Each leaf of a shuttle's sliding door is mostly glass. Below the glass a painted strip has to continue the body's surface. This is the rear leaf's strip, 150 a year.

Datum: x from the doorway's middle, z from the road.

- Surface: 795 mm from the vehicle's centre line at z = 242 and 820 mm at z = 336, slightly curved between; nearly straight along x.
- Glass: its lower edge is at z = 338 in the middle and about 350 at x = 491. Leave a 2 mm seam.
- Leaf edges: x = 4 to 491. The doorway's lower edge is at z = 238 in the middle, and rises to 255 at x = 495. A corner of 72 mm radius leads to its side at x = 497; the corner's thin tip is left off short of x = 472, and the seal fills that place. Leave 4 mm for the seal below and 6 mm at the side.
- Support: adhesive about 9 mm thick on the leaf's frame, from x = 42 to 483, only above z = 305. Between the frame's uprights, from x = 70 to 455, the frame itself begins only at z = 319.
- A shoe may press the lower edge with 100 N over 100 mm.
- Rain, sun and road spray.

What decides the wall is the lower edge: the adhesive ends at z = 305, but between the uprights the frame behind it ends at z = 319, so 77 mm of strip stands free below that. A shoe's 100 N there gives 7.7 N m. With a 4 mm wall, 100 × 4² / 6 = 267 mm³ makes 29 MPa. At 3 mm it would be 51 MPa, more than ABS can bear.

I vacuum-form the strip from ABS, which needs only one mould for the curved surface, then rout the outline and paint it.

The strip runs from x = 4 to 491 and is about 94 mm high. Its top follows the glass with a 2 mm seam. Its bottom keeps 4 mm inside the doorway, and the outer corner takes a radius of 66 mm, so that the seal's gap widens smoothly from 4 mm below to 6 mm at the side. Only short of x = 472, where the doorway's corner lacks its tip, is the gap wider. There are no screw holes: the adhesive holds it, and the outside stays plain.

The model, in CadQuery:

```python
"""Door bottom rear."""

import math
import cadquery as cq

NOSE_X, NOSE_Z, NOSE_R = 1898, 540, 2070  # foremost point of the capsule, its height, and the radius of the end's profile
HALF_W, WAIST_Z, SIDE_R = 897, 1140, 4450  # the same for the side
ROOF_Z, SILL_Z, SILL_TUCK = 2178, 173, 25
SKIN = 4
SEAM, BUTT = 2, 0.4  # half an open seam; half a bonded and filled one
SEAM_Y = 680
PANE = [(805, 368), (290, 336, 3000)]  # lower edge of the right half: x, z, radius
FRAME = [(902, 284), (261, 238, 3500)]
DOOR_X = 495
DOOR_R = 70


def steps(first, last, count):
    return [first + (last - first) * k / (count - 1) for k in range(count)]


def sin(degrees):
    return math.sin(math.radians(degrees))


def cos(degrees):
    return math.cos(math.radians(degrees))


def bend(before, corner, after, radius):
    """Where a tangent arc round a corner starts and ends."""
    p = cq.Vector(*corner)
    a, b = (cq.Vector(*before) - p).normalized(), (cq.Vector(*after) - p).normalized()
    reach = radius / math.tan(a.getAngle(b) / 2)
    return (p + a * reach).toTuple()[:2], (p + b * reach).toTuple()[:2]


def level(x, y, z):
    """Under 1 inside the capsule, 1 on its skin."""
    length = max(NOSE_X - (z - NOSE_Z) ** 2 / (2 * NOSE_R), 100)
    width = max(HALF_W - (z - WAIST_Z) ** 2 / (2 * SIDE_R) - SILL_TUCK * math.exp(min((SILL_Z - z) / 90, 2)), 100)
    return ((x / length) ** 4 + (z / ROOF_Z) ** 22) ** 1.42 + (y / width) ** 2


def normal(p):
    x, y, z = p.toTuple()
    return cq.Vector(
        level(x + 0.1, y, z) - level(x - 0.1, y, z),
        level(x, y + 0.1, z) - level(x, y - 0.1, z),
        level(x, y, z + 0.1) - level(x, y, z - 0.1),
    ).normalized()


def on_skin(start, way, depth=0):
    """Where a line from inside comes within depth of the skin."""
    way = cq.Vector(*way).normalized()
    (x, y, z), (u, v, w), near, far = start, way.toTuple(), 0, 2400
    for _ in range(24):
        t = (near + far) / 2
        near, far = (t, far) if level(x + u * t, y + v * t, z + w * t) < 1 else (near, t)
    point = cq.Vector(x, y, z) + way * t
    return point - way * (depth / normal(point).dot(way))


def layer(rows, outer, inner):
    """A loft through sections of the skin between two depths. A row is a flat fan of lines (start, way)."""
    sections = []
    for row in rows:
        order = list(range(len(row)))
        top = [on_skin(*line, outer) for line in row]
        under = [on_skin(*line, inner) for line in row]
        sections.append(
            cq.Wire.assembleEdges(
                [
                    cq.Edge.makeSpline(top, parameters=order),
                    cq.Edge.makeLine(top[-1], under[-1]),
                    cq.Edge.makeSpline(under, parameters=order),
                    cq.Edge.makeLine(under[0], top[0]),
                ]
            )
        )
    return cq.Solid.makeLoft(sections)


def side_layer(outer, inner):
    return layer([[((900 * t, 0, 1000), (1.15 * t, cos(a), sin(a))) for t in steps(-1, 1, 35)] for a in steps(-53, 61, 39)], outer, inner)


def door_bottom_outline(plane):
    """Between the light frame and the pane, with a round lower corner."""
    gap = 2 * SEAM
    right = DOOR_X - gap

    # lower edge, parallel to the frame
    (x1, z1), (x0, z0, frame_r) = FRAME
    tilt = math.atan2(z1 - z0, x1 - x0)
    start = (gap, z0 + gap)
    low = (x0 - gap * math.tan(tilt / 2), z0 + gap)
    corner = (right, low[1] + (right - low[0]) * math.tan(tilt))

    # upper edge, along the pane
    (x1, z1), (x0, z0, pane_r) = PANE
    high = (right, z0 + (right - x0) * (z1 - z0) / (x1 - x0))
    end = (gap, z0)

    low_a, low_b = bend(start, low, corner, frame_r - gap)
    corner_a, corner_b = bend(low, corner, high, DOOR_R - gap)
    pane_a, pane_b = bend(high, (x0, z0), end, pane_r)
    return (
        plane.moveTo(*start)
        .lineTo(*low_a)
        .tangentArcPoint(low_b, relative=False)
        .lineTo(*corner_a)
        .tangentArcPoint(corner_b, relative=False)
        .lineTo(*high)
        .lineTo(*pane_a)
        .tangentArcPoint(pane_b, relative=False)
        .lineTo(*end)
        .close()
    )


def make_door_bottom_rear():
    back = SEAM_Y + BUTT
    side_view = cq.Workplane("XZ", origin=(0, back, 0))  # (x, z)
    block = door_bottom_outline(side_view).extrude(back - 950)
    return block.intersect(cq.Workplane(obj=side_layer(0, SKIN)))


result = make_door_bottom_rear()
```
